The piston rod of a gas counterbalancer ends in this eye, which turns on a pin in a robot's link arm and pulls with 24 kN. From the pin's axis, the shoulder of the 36 mm rod stands at 56 mm. In front of it is an M20 stud, 25 mm long, of which the last 20 mm are threaded; it is tightened to about 50 kN and must not work loose. Two collared bushes of 58 mm outside diameter go in from both sides, with 46 mm between their collars. The link arm's face lies 4 mm beside the eye and is cleared for its swing. The pull repeats at every stroke. 400 a year.

The rod screws in with a high preload, so the eye is steel: C45, milled from 50 mm flat bar and faced on both sides to 46 mm, the width between the collars. The outline needs only one profile cut, a 42 mm radius round the bore running into a neck 46 mm wide, with 12 mm radii where they meet. The two sides of the eye give 2 × 13 × 46 = 1,196 mm², or 20 MPa.

The neck ends flat at 56 mm, where the rod's shoulder bears. From there to the bore are 27 mm of metal. The M20 thread goes right through, so the stud gets its full 20 mm of thread and stops 2 mm short of the bushes. An M5 set screw from the side locks it.

The bore for the bushes has a 0.5 mm lead-in at both mouths. A bush is pressed in at each, and a sharp edge could shave it.

CAD program (build123d, mm):

```python
"""Rod eye."""

import math
from typing import NamedTuple
from build123d import *

LEAD_IN = 0.5
FINE_PITCH = 1.5  # for threads marked fine; this part has none
PITCH = {3: 0.5, 4: 0.7, 5: 0.8, 6: 1, 8: 1.25, 10: 1.5, 12: 1.75, 16: 2, 20: 2.5, 24: 3}
EYE_RADIUS = 42
EYE_WIDTH = 46
EYE_NECK = 56
BUSH_OUTSIDE = 58
ROD_THREAD = 20
X, Y, Z = Vector(1, 0, 0), Vector(0, 1, 0), Vector(0, 0, 1)


def facing(way, x=0, y=0, z=0):
    """A plane at a point that looks one way."""
    return Plane((x, y, z), Y if abs(way.X) > 0.5 else X - way * way.X, way)


def turned(profile, at=Plane.XY, mode=Mode.ADD):
    """Revolves corners (r, z) or (r, z, fillet) about the plane's normal."""
    with BuildSketch(Plane(at.origin, at.x_dir, -at.y_dir)) as half:
        Polygon(*[p[:2] for p in profile], align=None)
        for r, z, radius in (p for p in profile if len(p) == 3):
            fillet(half.vertices().sort_by_distance((r, z, 0))[0], radius)
    revolve(half.sketch, Axis(at.origin, at.z_dir), mode=mode)


class Bore(NamedTuple):
    """A round face or seat, milled down to its plane. core: the opening that is there before; island: a spigot that stays."""

    name: str
    at: Plane
    d: float
    height: float
    core: float = 0
    fit: bool = False
    island: float = 0

    def cut(self):
        r, inner, top = self.d / 2, self.island / 2, self.height
        mouth = [(r, top - LEAD_IN), (r + 2 * LEAD_IN, top + LEAD_IN), (inner, top + LEAD_IN)] if self.fit else [(r, top), (inner, top)]
        turned([(inner, 0), (r, 0), *mouth], self.at, Mode.SUBTRACT)


class Holes(NamedTuple):
    """Holes into a plane: "drill", "tap" or "ream". seat: (diameter, height) of a counterbore or spot face above the plane."""

    name: str
    at: Plane
    spots: list
    d: float
    depth: float
    kind: str = "drill"
    through: bool = False
    seat: tuple = ()
    fine: bool = False

    @property
    def pitch(self):
        return FINE_PITCH if self.fine else PITCH[self.d]

    @property
    def drill(self):
        return {"drill": self.d, "ream": self.d - 0.3}.get(self.kind) or self.d - self.pitch

    @property
    def drill_depth(self):
        return self.depth + (0 if self.through else 3 * self.pitch if self.kind == "tap" else 1.5 * (self.kind == "ream"))

    def cut(self):
        r, core, top = self.d / 2, self.drill / 2, self.seat or (self.d, 0.5)
        point = 0 if self.through else core * math.tan(math.radians(20))
        profile = [(0, top[1]), (top[0] / 2, top[1]), (top[0] / 2, 0), (r, 0), (r, -self.depth)]
        profile += [] if self.drill_depth == self.depth else [(core, -self.depth), (core, -self.drill_depth)]
        with BuildPart() as tool:
            turned([*dict.fromkeys(profile), (0, -self.drill_depth - point)])
        add([place * tool.part.solid() for place in self.places()], mode=Mode.SUBTRACT)

    def places(self, frame=Location(), above=0):
        return [frame * self.at.location * Pos(u, v, above) for u, v in self.spots]

    def threads(self):
        ends = zip(self.places(), self.places(above=-self.depth)) if self.kind == "tap" else ()
        return [{"male": False, "d": self.d, "pitch": self.pitch, "from": a.position, "to": b.position} for a, b in ends]


CENTRE = [(0, 0)]


def tapped(name, at, spots, d, depth, **more):
    return Holes(name, at, spots, d, depth, "tap", **more)


def named(*cuts):
    return {cut.name: cut for cut in cuts}


def machine(cuts):
    for cut in cuts.values():
        cut.cut()


# One bore, drawn from the middle to either side, so that each mouth gets its lead-in
EYE_BORES = [Bore(f"bush seat {k}", facing(way), BUSH_OUTSIDE, EYE_WIDTH / 2, fit=True) for k, way in enumerate((Y, -Y))]
ROD_EYE_CUTS = named(*EYE_BORES, tapped("rod", facing(-Z, z=-EYE_NECK), CENTRE, ROD_THREAD, 31, through=True),
                     tapped("set screw", facing(Y, 0, EYE_WIDTH / 2, 12 - EYE_NECK), CENTRE, 5, 14))


def rod_eye_outline():
    with BuildSketch(facing(-Y, y=EYE_WIDTH / 2)) as outline:
        Circle(EYE_RADIUS)
        Rectangle(46, EYE_NECK, align=(Align.CENTER, Align.MAX))
        fillet(outline.vertices().filter_by_position(Axis.Y, -EYE_RADIUS, -1), 12)
    return outline.sketch


with BuildPart() as eye:
    extrude(rod_eye_outline(), EYE_WIDTH, dir=-Y)
    machine(ROD_EYE_CUTS)

result = eye.part
```
